Three bearing openings on each axis stay visible after assembly and collect paper dust. Please close them with something that pushes in by thumb and comes out again for service. We need 3,000 a year.

The opening is a 28.01 mm bore with a 0.3 mm chamfer at its mouth. Measured inward from the housing's face, a circlip lies at 2.1 mm; it is 1.2 mm thick, and its lugs reach in to a diameter of 19.8 mm. The bearing's face follows at 3.5 mm. Its inner ring, 17.1 mm outside, turns at up to 1,730 rpm together with a 12 mm shaft end that stops 2.5 mm below the housing's face. Nothing may rub on the turning parts or stand out of the housing.

A soft moulding can hold itself in a plain bore, so I use TPE and no fastener. The body is 28.1 mm across with a 0.2 mm ridge around it, 28.5 mm over the ridge, which the bore squeezes. The rim is 2 mm high and ends 0.1 mm below the housing's face.

The dust gap is at the bearing. A lip of 19.4 mm outside diameter passes inside the circlip's lugs and reaches 1.1 mm down, which leaves 0.3 mm to the bearing. Its 17.4 mm bore is wider than the turning ring, so ring and shaft run free of it, and the lip covers the inner part of the seal.

The 0.9 mm web runs right across the middle: if it stopped at the lip, dust would enter through a 17.4 mm hole and reach the edge where the seal runs on the ring. A 19 mm disc of 0.3 mm stainless steel is moulded into the web, and a 1 mm vent hole goes through the centre of both so that trapped air doesn't push the cover out; it opens over the shaft end, 8 mm from the seal's edge. The web's underside stands 0.4 mm clear of the shaft end. Without the disc it wouldn't stay clear: the bore squeezes the ridge by 0.5 mm across, level with the web, and a web soft all through can bow inward by more than 0.4 mm and rub on the shaft.

The web between rim and lip is 0.9 mm, thin enough to flex when the cover is pried out.

The model, in build123d:

```python
"""Bearing cover. z = 0 lies on the circlip; the lip stands 0.3 clear of the bearing."""

from build123d import *

LEAD = 0.3  # the lower edge is set in by this much for entry, and the ridge slopes back over this height
RIB = 0.2  # height of the ring by which a soft plug or cover grips its bore
COVER_D, COVER_RIM_BORE, COVER_STEP_D, COVER_BORE = 28.1, 25.6, 19.4, 17.4
COVER_RIM_H, COVER_T, COVER_SINK, COVER_RIB_Z = 2, 0.9, 1.1, 0.6
COVER_VENT = 1  # through the web and the stainless steel disc, 19 x 0.3, moulded into it; the disc is drawn as one with the cover


def turned(outline):
    """A solid of revolution about z from its (radius, height) outline."""
    with BuildPart() as body:
        with BuildSketch(Plane.XZ):
            Polygon(*outline, align=None)
        revolve(axis=Axis.Z)
    return body.part


r, step, bore, vent = COVER_D / 2, COVER_STEP_D / 2, COVER_BORE / 2, COVER_VENT / 2

result = turned([(bore, -COVER_SINK), (step, -COVER_SINK), (step, 0), (r - LEAD, 0), (r + RIB, COVER_RIB_Z), (r, COVER_RIB_Z + LEAD), (r, COVER_RIM_H),
               (COVER_RIM_BORE / 2, COVER_RIM_H), (COVER_RIM_BORE / 2, COVER_T), (vent, COVER_T), (vent, 0), (bore, 0)])
```
